Rollers on a curved plastic rod let a pool cleaner slip past ladder rails and step edges.
- The rod is 8 mm in diameter and bends to a radius of 240 mm at its tightest.
- To get there, each roller must pass catches that measure 9.4 mm across.
- Twelve sit side by side in 307 mm, between a blade end 19.5 mm wide and a stop 19 mm in diameter.
- They must turn freely on the bend, with sand about, and leave no gap in which a rail could lodge.
- Chlorinated water, sun, light knocks.
- Twelve a cleaner, 600,000 a year, so the shape should be as simple as it can be.

At 600,000 a year this should be a plain sleeve from a many-cavity mould, parted at its middle, with no slide.

The bore is 9.8 mm at its narrowest, in the middle, and clears the 9.4 mm catches. On the 240 mm bend the rod rises only 24.2² / (8 × 240) = 0.3 mm within a bead, against 0.9 mm of room all round, so it turns freely and sand can wash out.

With a length of 24.2 mm, twelve take up 290 mm. The 17 mm left over is about 1.4 mm a bead: enough for the bend, too little for a rail to lodge in.

The outside is 19.5 mm, level with the blade's end. Both ends are bevelled, inside and out, so that neighbours do not hook on each other. HDPE is slippery, does not swell, and stands chlorine.

The part in FreeCAD (millimetres):

```python
"""Bead."""

import FreeCAD as App
import Part
from FreeCAD import Vector

BEAD_D = 19.5
BEAD_L = 24.2
BEAD_BORE = 9.8


def turned(points):
    """A profile of (radius, height) revolved about Z."""
    corners = [Vector(x, 0, z) for x, z in points]
    profile = Part.Face(Part.makePolygon(corners + corners[:1]))
    return profile.revolve(Vector(0, 0, 0), Vector(0, 0, 1), 360)


r, bore, half = BEAD_D / 2, BEAD_BORE / 2, BEAD_L / 2
bead = turned([(bore, 0), (bore + 0.15, -half + 0.5), (bore + 0.6, -half), (r - 0.7, -half), (r - 0.15, -half + 0.6), (r, 0),
               (r - 0.15, half - 0.6), (r - 0.7, half), (bore + 0.6, half), (bore + 0.15, half - 0.5)])

result = bead
Part.show(result)
```
